- Joins the plunger of a 5 ml syringe to a lever or arm of a toy, as a hinge.
- Plunger: a round head, 14 mm across and 1.5 mm thick, on a cross-shaped stem 7 mm wide at the neck.
- Hinge side: two snap forks, their inner faces 17.6 mm apart and each 5.8 mm deep. They take 3 mm pins through mouths of 2.3 to 2.4 mm. Push bears on a 1.5 mm web at each fork's inner face, pull on lips 1.6 mm wide at its outer edge. At the shoulder and the swivel, two of the seven places, the syringe works across the forks, and the prongs' sides take its force over their whole depth.
- The hinge axis must run through the middle of the plunger's head.
- Forces along the plunger: up to 40 N in push, about 16 N in pull.
- A child puts it on by hand, and it must not drop off while the syringe is handled.
- Seven in each kit, 350,000 a year.

The head has to be held both ways, so the cap is a flat ABS shoe with a T-slot. The plunger slides in from the side. Push bears on the slot's back and pull on its lips, so neither force depends on a press fit. Two small crush ribs press the head against the lips, only to keep it from sliding out again.

The head's slot is 1.9 mm wide at the mouth, and draft narrows it to 1.58 mm at the floor, which still lets the head go home. A mouth of 1.7 mm would leave 1.38 mm at the floor, 0.12 mm less than the head, which would jam short of the hinge axis. The extra 0.2 mm is all at the slot's back, behind the ribs' crests, which hold the head against the lips. At the hinge axis the head thus stands about 0.2 mm off the back, and push reaches the back through the ribs: 20 N on some 6 mm² of each, or about 3 MPa, far too little to crush them further.

The shoe is 17 mm wide, which leaves 0.3 mm to each fork, and 5 mm thick. Its 3 mm pins lie in line with the head's middle, so the push has no offset that would tip the plunger. They end 15.4 mm from the middle, past the forks. In push into the forks each takes 20 N about 1.05 mm from the shoe: 21 N mm on 2.65 mm³, or 8 MPa. Pull out of them puts 8 N on each about 5.3 mm from the shoe: 42 N mm, or 16 MPa. Push across the forks is the hardest case, with 20 N on each about 3.2 mm from the shoe, at the middle of the prongs' depth: 64 N mm, or 24 MPa.

The mould parts through the pins, and a core forms the T-slot.

The part in build123d (millimetres):

```python
"""Plunger cap."""

from functools import cache
from math import cos, radians, sin, tan
from build123d import *

DRAFT = 1.0
RIB_DRAFT = 0.6  # thin walls, ribs and bores
CRUSH = 0.2
CRUSH_D = 0.8
LEAD = 0.4  # lead-in chamfers
FAR = 300
HEAD_D = 14
HEAD_T = 1.5
NECK_W = 7
PIN_D, PIN_END = 3, 15.4
SHOE_W, SHOE_T, SHOE_DEPTH = 17, 5, 8


def oblong(x0, x1, y0, y1, r=0):
    with BuildSketch(mode=Mode.PRIVATE) as sketch:
        with Locations(((x0 + x1) / 2, (y0 + y1) / 2)):
            Rectangle(abs(x1 - x0), abs(y1 - y0))
        if r:
            fillet(sketch.vertices(), r)
    return sketch.sketch


def disc(d, x=0, y=0):
    with BuildSketch(mode=Mode.PRIVATE) as sketch:
        with Locations((x, y)):
            Circle(d / 2)
    return sketch.sketch


def outline(*corners):
    """A polygon through (x, y), or (x, y, radius) where the corner is round."""
    with BuildSketch(mode=Mode.PRIVATE) as sketch:
        Polygon(*[corner[:2] for corner in corners], align=None)
        for corner in corners:
            if len(corner) > 2:
                fillet(sketch.vertices().sort_by_distance(corner[:2])[0], corner[2])
    return sketch.sketch


def symmetric(*half):
    """An outline from its right half."""
    return outline(*half, *[(-x, *rest) for x, *rest in reversed(half) if x])


def arch(width, centre, end, taper=RIB_DRAFT):
    """A round end about (0, centre), whose sides open out by the draft as far as y = end."""
    way, r, a = 1 if end > centre else -1, width / 2, radians(taper)
    touch = (r * cos(a), centre - way * r * sin(a))
    mouth = r / cos(a) + abs(end - centre) * tan(a)
    with BuildSketch(mode=Mode.PRIVATE) as sketch:
        with BuildLine():
            ThreePointArc(touch, (0, centre - way * r), (-touch[0], touch[1]))
            Polyline(touch, (mouth, end), (-mouth, end), (-touch[0], touch[1]))
        make_face()
    return sketch.sketch


def rise(sketch, z0, z1, mode=Mode.ADD, taper=DRAFT, edge=0):
    """Extrudes a plan from z0 to z1, up or down; it narrows by the draft on its way, and edge rounds its far end."""
    with BuildPart(mode=Mode.PRIVATE) as feature:
        extrude(sketch, amount=abs(z1 - z0), dir=(0, 0, 1))
        if taper:
            draft(feature.faces().sort_by(Axis.Z)[1:-1], Plane.XY, taper)
        if edge:
            fillet(feature.edges().group_by(Axis.Z)[-1], edge)
    solid = feature.part if z1 > z0 else feature.part.mirror(Plane.XY)
    add(solid.moved(Pos(0, 0, z0)), mode=mode)


def span(sketch, y0, y1, z0, z1, mode=Mode.ADD, taper=RIB_DRAFT):
    """Runs a front view (x, z) from y0 to y1, between two heights; its ends lean in from z0 by the draft."""
    with BuildPart(mode=Mode.PRIVATE) as feature:
        rise(oblong(-FAR, FAR, y0, y1), z0, z1, taper=taper)
        extrude(Plane.XZ * sketch, amount=FAR, both=True, mode=Mode.INTERSECT)
    add(feature.part, mode=mode)


def crush_rib(length, d=CRUSH_D):
    """A round rib up from z = 0, with a pointed lead-in. It grips with its crest, at x = 0; its wall is toward +X."""
    r = d / 2
    with BuildPart(mode=Mode.PRIVATE) as rib:
        revolve(Plane.XZ * outline((0, 0), (r, 0), (r, length - d), (r / 4, length), (0, length)), Axis.Z)
    add(rib.part.moved(Pos(r, 0)))


def axle(d, end, y=0, z=0, lead=LEAD):
    """A pin along X, from -end to end."""
    with BuildPart(mode=Mode.PRIVATE) as feature:
        with Locations((0, y, z)):
            Cylinder(d / 2, 2 * end, rotation=(0, 90, 0))
        chamfer(feature.edges().filter_by(GeomType.CIRCLE), lead)
    return feature.part


SIDEWAYS = Rot(0, 0, -90)  # a front view's x becomes -y, and its run is along X


@cache
def make_plunger_cap():
    """Its T-slot opens toward +Z, and the plunger leaves along +Y."""
    half, r = SHOE_T / 2, SHOE_W / 2
    with BuildPart() as cap:
        span(disc(SHOE_W), -half, half, 0, -r, taper=DRAFT)
        span(symmetric((r, 0), (r - 0.3, SHOE_DEPTH, 4)), -half, half, 0, SHOE_DEPTH, taper=DRAFT)
        add(axle(PIN_D, PIN_END))
        # the head's slot; its back is set 0.2 further off than its lips, so that the head passes where draft narrows the floor
        span(arch(HEAD_D + 0.1, 0, SHOE_DEPTH), -HEAD_T / 2 - 0.3, HEAD_T / 2 + 0.1, SHOE_DEPTH, -r, Mode.SUBTRACT)
        span(arch(NECK_W + 0.3, 0, SHOE_DEPTH), 0, SHOE_T, SHOE_DEPTH, -r, Mode.SUBTRACT)
        # two ribs press the head against the lips
        with Locations(*[Pos(side * 5, CRUSH - HEAD_T / 2, -5.2) * SIDEWAYS for side in (-1, 1)]):
            crush_rib(10)
    return cap.part


result = make_plunger_cap()
```
